The sloping tail of a toy robot ends in a part that holds three AA cells (14.5 x 50.5 mm at most) and the roller that it rests on. Datum is the centre of the tail's end face, with depths measured inward. A trim band of 46.2 mm starts 13.3 mm in; its bore is 40.3 mm, and a lip of 42.7 mm enters this part by 1.3 mm. Two ears of the base lie 18.5 mm in, with holes 12.5 mm to each side and 11.5 mm up. A steel weight behind them, from 20.3 to 32.8 mm in, leaves a radius of 9.4 mm about a point 5 mm up. The roller is 11 x 4 mm on a 2 mm pin, 5.4 mm in and 20.4 mm down, and carries about 1 N. A door of 39.6 x 1.8 mm lies 2 mm below the end face; contacts push it with 20 N, and only a tool may open it. Two M2 x 8 screws hold it, 17.2 mm to each side and 3.4 mm down, and stay in it by 4 mm clips. On its inner face lie two contact bridges, 6 mm wide and 0.4 mm thick. 100,000 a year, for indoor play.

Three cells in a row need 43.5 mm and can't pass the band's 40.3 mm bore. In a triangle they do, so the bay is three bores of 14.9 mm at 14.8 mm pitch, which run into each other, inside a wall of 1.2 mm. The top cell lies 5 mm up, in the weight's saddle.

The bay reaches 58.9 mm in, to hold a cell with its spring and contacts. The bores widen by 0.55 degrees towards the door, so that the long core draws. A separate cup beside them brings the door's current back. Each of the door's two bridges has a recess of 14.8 x 6.8 mm, 1.2 mm deep. The one from the top cell to a lower cell needs it too: the bores alone leave a ridge 2.97 mm from its middle line, and its edge runs at 3 mm, before the door's play of 0.15 mm. The recess cuts the ridge back to 3.4 mm, so 0.25 mm is left after that play.

Injection-moulded ABS forms all this with the visible rim in one piece. It also lets small pegs be headed over the contacts with a hot tool. A slotted block forms the roller's fork, and a slide in the mould cores its pin hole.

Two long bosses meet the ears and take thread-forming screws. The door's screws go into brass M2 inserts, since they are opened often and hold 20 N.

The part in CadQuery (millimetres):

```python
"""Tail cap. The origin is the centre of the end face; y is up and z points out of the tail, so depths are negative."""

import math
import cadquery as cq

LEAN = 5.5  # the body leans back on its tail
WALL = 1.5
SMALL_PILOT = 1.75
SMALL_BOSS = 4.6
PIN_D = 2
CAPTIVE_D = 2
CAPTIVE_L = 8
CLIP_D, CLIP_T, INSERT_D, INSERT_L, INSERT_BOSS = 4, 0.4, 3, 3, 5.6  # the door screws' clips, DIN 6799, and brass inserts
WHEEL_R = 27
TAIL_R = 23
TAIL_SLOPE = 15
TAIL_END = (0, 60.5, 28.5)
CAP_L = 13.3
DOOR_R, DOOR_TOP, DOOR_T = 19.8, -2, 1.8
TAIL_SCREW, DOOR_SCREW = (12.5, 11.5), (17.2, -3.4)  # the door's pair lies 1.7 mm below the middle of its springs' thrust
TAIL_EAR_FACE = -18.5
CELL_PITCH, CELL_BORE, BAY_WALL, TOP_CELL_Y = 14.8, 14.9, 1.2, 5  # three AA cells of IEC 60086 LR6, 14.5 x 50.5 at most
AA_L = 50.3
RETURN_AT, RETURN_D = (14.6, 3.8), 8  # the contact that takes the door's current
CONTACT_T = 0.4
CONTACT_W = 6
TAG_W = 2.4
TAG_X = 4.6
STAKE_D, STAKE_HEAD, STAKE_H, STAKE_X = 1.3, 2.2, 0.6, 2.2
CELL_SPRING_L = 4
ROLLER_R, ROLLER_W, ROLLER_Z = 5.5, 4, -5.4


def sin(degrees):
    return math.sin(math.radians(degrees))


def cos(degrees):
    return math.cos(math.radians(degrees))


def tan(degrees):
    return math.tan(math.radians(degrees))


def both(x, *rest):
    """A place and its mirror image across x = 0."""
    return (x, *rest), (-x, *rest)


def copies(shape, places):
    """The shape at each of the places."""
    return cq.Workplane("XY").pushPoints(places).eachpoint(lambda loc: shape.moved(loc))


def post(places, d, tip, root, draft=0.8):
    """Bosses or core pins along z: d across at the tip, widening toward the root."""
    length = abs(root - tip)
    pin = cq.Solid.makeCone(d / 2, d / 2 + length * tan(draft), length, cq.Vector(0, 0, tip), cq.Vector(0, 0, root - tip))
    return copies(pin, places)


def pilot(places, d, mouth, end):
    """Cored holes for thread-forming screws, d across a little inside their mouths."""
    return post(places, d + 0.06, mouth, end, -0.6)


def block(at, size, tip, root, radius=0, draft=0.8):
    """A block along z, with rounded corners, widening from tip to root."""
    sections = []
    for z, more in ((tip, 0), (root, abs(root - tip) * tan(draft))):
        section = cq.Sketch().rect(size[0] + 2 * more, size[1] + 2 * more)
        if radius:
            section = section.vertices().fillet(radius + more).reset()
        sections.append(section.moved(cq.Location((*at, z))))
    return cq.Workplane("XY").placeSketch(*sections).loft(ruled=True)


TAIL = cq.Plane(origin=TAIL_END, xDir=(-1, 0, 0), normal=(0, cos(TAIL_SLOPE), -sin(TAIL_SLOPE)))
DOOR_SEAT = DOOR_TOP - DOOR_T
BAY_FLOOR = DOOR_SEAT - AA_L - CELL_SPRING_L - 2 * CONTACT_T
RETURN_FLOOR = DOOR_SEAT - CELL_SPRING_L - 2 * CONTACT_T
CELLS = (0, TOP_CELL_Y), *both(CELL_PITCH / 2, TOP_CELL_Y - CELL_PITCH * cos(30))
STANCE = cq.Location((0, 0, WHEEL_R)) * cq.Location((0, 0, 0), (1, 0, 0), -LEAN) * cq.Location((0, 0, -WHEEL_R))
ROLLER_HEIGHT = (STANCE * cq.Location(TAIL) * cq.Location((0, 0, ROLLER_Z))).toTuple()[0][2]
ROLLER_Y = (ROLLER_R - ROLLER_HEIGHT) / cos(TAIL_SLOPE + LEAN)  # so that it meets the floor


def between(a, b):
    """The place and direction of a bridge from a to b."""
    angle = math.degrees(math.atan2(b[1] - a[1], b[0] - a[0]))
    return cq.Location(((a[0] + b[0]) / 2, (a[1] + b[1]) / 2, 0), (0, 0, 1), angle)


FLOOR_BRIDGE = between(CELLS[1], CELLS[2])
DOOR_BRIDGES = between(CELLS[0], CELLS[2]), between(CELLS[1], RETURN_AT)
TERMINALS = (
    cq.Location((*CELLS[0], BAY_FLOOR), (0, 0, 1), 90),
    cq.Location((*RETURN_AT, RETURN_FLOOR), (0, 0, 1), 180),
)


def stakes(places):
    """Pegs that hold contacts: headed over them with a hot tool."""
    stake = (
        cq.Workplane("XY", origin=(0, 0, -0.2))
        .circle(STAKE_D / 2)
        .extrude(CONTACT_T + 0.2)
        .faces(">Z")
        .workplane()
        .circle(STAKE_HEAD / 2)
        .extrude(STAKE_H)
    )
    return copies(stake.val(), places)


def bridge_pegs(place, z):
    return [place * cq.Location((x, 0, z)) for x in (-STAKE_X, STAKE_X)]


def bay(more, foot, top):
    """Three bores side by side with the room between them, larger by more all round; they widen toward the door."""
    middle = (0, TOP_CELL_Y - CELL_PITCH * cos(30) * 2 / 3)
    return (
        post(CELLS, CELL_BORE + 2 * more, foot, top, 0.55)
        .add(post([middle], 12 + 2 * more, foot, top, 0.55))
        .add(post([(0, CELLS[1][1])], CONTACT_W + 0.6 + 2 * more, foot, top, 0.55))  # lets the floor's bridge pass
    )


def roller_slot():
    return block((0, ROLLER_Y), (ROLLER_W + 0.5, 2 * ROLLER_R + 0.7), ROLLER_Z - ROLLER_R - 0.4, 1, radius=1.6)


def roller_pin_hole():
    return cq.Workplane("YZ").center(ROLLER_Y, ROLLER_Z).circle((PIN_D - 0.05) / 2).extrude(TAIL_R / 2 + 1, both=True)


under = DOOR_SEAT - 1.5
cap = (
    post([(0, 0)], 2 * TAIL_R - 0.4, 0, -CAP_L)
    .faces(">Z")
    .edges()
    .fillet(1.8)
    .cut(post([(0, 0)], 2 * (TAIL_R - WALL) - 0.2, under, -CAP_L))
    .cut(post([(0, 0)], 2 * DOOR_R + 0.3, DOOR_SEAT, 1))
    .union(bay(BAY_WALL, BAY_FLOOR - 1.4, under + 0.5))
    .union(post([RETURN_AT], RETURN_D + 2 * BAY_WALL + 1, RETURN_FLOOR - 1.2, under + 0.5))
    .union(post(both(*TAIL_SCREW), SMALL_BOSS, TAIL_EAR_FACE, under + 0.5))
    .union(post(both(*DOOR_SCREW), INSERT_BOSS, DOOR_TOP - CAPTIVE_L - 1.7, under + 0.5))
)
tie = block((math.hypot(*RETURN_AT) / 2 + 5.2, 0), (2.2, 7.6), RETURN_FLOOR - 1.2, under + 0.5)
cap = cap.union(copies(tie.val(), [between((0, 0), RETURN_AT)]))  # ties its cup to the skirt
# the roller's fork
cap = cap.union(block((0, ROLLER_Y + 1.5), (ROLLER_W + 6, 6), ROLLER_Z - 2.6, under + 0.5))
cap = (
    cap.cut(bay(0, BAY_FLOOR, DOOR_SEAT + 0.1))
    .cut(post([RETURN_AT], RETURN_D + 1.6, RETURN_FLOOR, DOOR_SEAT + 0.1))
    .cut(roller_slot())
)
bridge_room = block((0, 0), (CELL_PITCH, CONTACT_W + 0.8), DOOR_SEAT - 1.2, DOOR_SEAT + 0.1)
cap = cap.cut(copies(bridge_room.val(), DOOR_BRIDGES))  # room for the door's bridges
cap = cap.cut(roller_pin_hole())
cap = cap.cut(pilot(both(*TAIL_SCREW), SMALL_PILOT, TAIL_EAR_FACE, under))

# the holes under the door about its screws: for the clip, for the thread to draw back in, for the insert and the tip
for d, deep in (
    (CLIP_D + 0.3, DOOR_T + CLIP_T + 0.2),
    (INSERT_D + 0.2, CAPTIVE_L - INSERT_L),
    (INSERT_D, CAPTIVE_L),
    (CAPTIVE_D + 0.3, CAPTIVE_L + 0.6),
):
    cap = cap.cut(
        cq.Workplane("XY", origin=(0, 0, DOOR_TOP - deep))
        .pushPoints(both(*DOOR_SCREW))
        .circle(d / 2)
        .extrude(deep + 0.1 - DOOR_T)
    )

tag_hole = block((TAG_X - 0.55, 0), (1.35, TAG_W + 0.4), -2, 0.1)
cap = cap.cut(copies(tag_hole.val(), TERMINALS))
cap = cap.union(stakes([*bridge_pegs(FLOOR_BRIDGE, BAY_FLOOR), *TERMINALS]))

result = cap
```
